Inside each joint of a robot arm, three 2.2 mm leads arrive at a circuit board and, at all joints but the last, three leave it through the hollow joint. The joint turns up to 360° each way. We need a part that holds both bundles, so that neither twist nor pull reaches a plug.

Datum: the joint axis, at the tops of two M2.5 standoffs that stand at (-19.9, ±11.5) mm. The board lies 20 mm below. Arriving leads come in flat, side by side, from -x, above the standoffs. Leaving leads run down along the axis into a clear bore of 12 mm, so they must be held within 6 mm of the axis. A 3.5 mm line and a 6 mm tube share that bore, so keep to its -x side. Stay at least 5 mm above the board.

Take 10 N of pull along either bundle. The leads' jackets are soft FEP. Six go into each arm: 1,800 a year.

Two bundles at right angles ask for two strips at right angles, so I cut one blank from 1 mm 5052 and bend it once. A bridge spans the standoffs. A tongue runs out to x = -27.8 for the arriving leads; a tab turns down at x = -5 for those that leave.

Both strips are 6.6 mm wide, exactly three leads side by side. On the tab the outermost lead reaches √(3.9² + 2.2²) + 1.1 = 5.6 mm from the axis, inside the 12 mm bore. Ears of 1.5 mm at each end stop a 2.5 mm cable tie from sliding off.

A 10 N pull on the tab acts 13 mm from the bridge: 130 N mm on 1.1 mm³ is 118 MPa. Sheet of 0.8 mm would see 185 MPa, close to yield. The tab ends 13 mm down, 7 mm above the board. The bend's inner radius is 1 mm, and the edges are tumbled for the jackets' sake.

The model, in CadQuery:

```python
"""Tie bracket."""

import math
import cadquery as cq

CLEAR = {2: 2.4, 2.5: 2.9, 3: 3.4, 4: 4.5}
POST_PCD = 46
POST_BOSS = 6
POSTS = (150, 210)
LEAD_D = 2.2
BRACKET_T = 1
BRACKET_W = 3 * LEAD_D
TAB_X = -5
TAB_LENGTH = 13
TONGUE_X = -27.8
TIE_STOP = 1.5


def polar(radius, angle, z=0):
    return cq.Vector(radius * math.cos(math.radians(angle)), radius * math.sin(math.radians(angle)), z)


def circle_of(pcd, angles, z=0):
    return [polar(pcd / 2, angle, z) for angle in angles]


BEND_X = TAB_X - 2 * BRACKET_T


def bracket_arm(plane, root, end):
    """A strip along x, with ears at its end."""
    neck = end - math.copysign(TIE_STOP, end - root)
    side = [
        (root, BRACKET_W / 2),
        (neck, BRACKET_W / 2),
        (neck, BRACKET_W / 2 + TIE_STOP),
        (end, BRACKET_W / 2 + TIE_STOP),
    ]
    other_side = [(x, -y) for x, y in reversed(side)]
    return cq.Workplane(plane).polyline(side + other_side).close().extrude(BRACKET_T)


def bracket_top():
    """The bridge between the standoffs, with the tongue."""
    left, right = circle_of(POST_PCD, POSTS)
    bridge = (
        cq.Workplane("XY")
        .pushPoints([(left + right) * 0.5])
        .slot2D((left - right).Length + POST_BOSS, POST_BOSS, 90)
        .pushPoints([left, right])
        .circle(CLEAR[2.5] / 2)
        .extrude(BRACKET_T)
    )
    return bridge.union(bracket_arm(cq.Plane.XY(), BEND_X, TONGUE_X))


bend = (
    cq.Workplane("YZ", origin=(BEND_X, 0, 0))
    .center(0, BRACKET_T / 2)
    .rect(BRACKET_W, BRACKET_T)
    .revolve(90, (0, -1.5 * BRACKET_T, 0), (1, -1.5 * BRACKET_T, 0))
)

tab = bracket_arm(
    cq.Plane(origin=(TAB_X - BRACKET_T, 0, 0), xDir=(0, 0, -1), normal=(1, 0, 0)),
    BRACKET_T,
    TAB_LENGTH,
)

result = bracket_top().union(bend).union(tab)
```
